The fixed seat section of a hospital bed rests on two crosswise members. Design one of them; 400 are needed a year.

1. It spans between two upright steel plates whose inner faces are 755 mm apart, and is welded to both.
2. A thin aluminium seat panel lies on top. The panel's underside is 20 mm above the hinge line of the neighbouring sections.
3. The panel has screw holes 325 mm either side of the middle, for 4.2 mm thread-forming screws.
4. The hinges are 250 mm apart along the bed. Moving frames sweep up to 28 mm from each hinge towards the seat, so both members must fit between.
5. A 250 kg patient may sit down in the middle: 2,450 N, normally shared by the two members. One alone must survive it.

Bending at mid-span decides the section. With the load shared, one slat sees 1,225 x 755 / 4 = 231 Nm. Tube of 20 x 40 x 1.5 mm on edge has a section modulus of about 1,630 mm³, so the stress is 142 MPa. If one slat takes the whole patient it reaches 283, still under the 355 MPa yield of S355. A 20 x 20 tube of the same wall would pass its yield even with the load shared, at about 396.

Standing the tube on edge keeps it only 20 mm wide along the bed, so two fit easily between the moving frames. Its centre lies on the hinge line, which puts its top directly under the panel.

It is sawn square to 755 mm and jig drilled with two 3.3 mm pilots in the top wall. No nuts or inserts are needed.

CAD program (CadQuery, mm):

```python
"""Seat slat."""

import cadquery as cq

ARM_TUBE = (20, 50, 1.5)
SIDE_TUBE = (20, 40, 1.5)
BEARER_SCREW_Y = 325
PIVOT_GAP = 3.5
INNER_Y = 354  # from the middle to the inner face of the neighbouring sections' moving frames
OUTER_Y = INNER_Y + ARM_TUBE[0] + PIVOT_GAP
TAPPING_PILOT = 3.3
SIDES = -1, 1

section = SIDE_TUBE
length = 2 * OUTER_Y
top = [side * BEARER_SCREW_Y for side in SIDES]

wide, high, wall = section
bore = (
    cq.Workplane("XY")
    .box(length, wide - 2 * wall, high - 2 * wall)
    .edges("|X")
    .fillet(wall)
)
piece = (
    cq.Workplane("XY")
    .box(length, wide, high)
    .edges("|X")
    .fillet(2 * wall)
    .cut(bore)
    .faces(">Z")
    .workplane(origin=(0, 0, 0))
    .pushPoints([(x, 0) for x in top])
    .circle(TAPPING_PILOT / 2)
    .cutBlind(-(wall + 1))
)

result = piece
```
